This pin is the shoulder hinge of a robot's lifting arm, whose two sides straddle the hull.

- The hull holds it in an aluminium tube, whose reamed 20 mm bore reaches 125.5 mm to each side of the middle plane.
- The arm turns on it in two bronze bushes of 20 mm bore, each from 126 to 150 mm out.
- The arm's outer faces lie at 158 mm on both sides and must stay free to turn.
- Each bush carries up to 1,550 N, while the arm swings slowly through 70 degrees.
- It lives outdoors and is seldom greased.
- The workshop must be able to draw it out sideways.
- 25 are needed a year.

Rust would seize a pin that has to come out again, so I use bright bar in stainless 304. It is faced and tapped at both ends, then ground to 19.94 mm, which leaves 0.06 mm in the 20 mm bores. Stainless steel makes wet aluminium corrode, though, and that can seize the pin in the hull's tube just as rust would. So it must go in with water-resistant grease over its whole length, renewed each time it is drawn out.

The load acts at the middle of the bush, 12.5 mm outside the hull's bore: 1,550 × 12.5 makes 19 Nm, and 25 MPa in the pin. That is far below what 304 stands, so a plain pin without shoulders is enough, and it slides out to either side once the guard rail there is off.

Each end has an M8 thread 20 mm deep for a screw and washer. The pin is 317 mm long, so its ends stand 0.5 mm outside the arm. The washers then tighten on the pin and leave the arm free. Chamfers of 1 mm help it into the bushes.

The part in CadQuery (millimetres):

```python
"""Shoulder pin."""

import cadquery as cq

PITCH = {3: 0.5, 4: 0.7, 5: 0.8, 6: 1, 8: 1.25, 10: 1.5, 12: 1.75, 16: 2}
MEMBER_Y = 143
PIN_D = 20
BOSS_L = 30
WELD_PLAY = 0.5  # on each side of a pivot between two weldments
SHOULDER_PIN_Y = MEMBER_Y + BOSS_L / 2 + WELD_PLAY


def tapped(body, end, thread, depth):
    """A blind thread, drilled three pitches deeper."""
    return (
        body.faces(end)
        .workplane()
        .cboreHole(thread - PITCH[thread], thread, depth, depth + 3 * PITCH[thread])
    )


half = SHOULDER_PIN_Y

pin = (
    cq.Workplane("XY")
    .circle((PIN_D - 0.06) / 2)
    .extrude(half, both=True)
    .faces("|Z")
    .edges()
    .chamfer(1)
)
for end in ("<Z", ">Z"):
    pin = tapped(pin, end, 8, 20)

result = pin
```
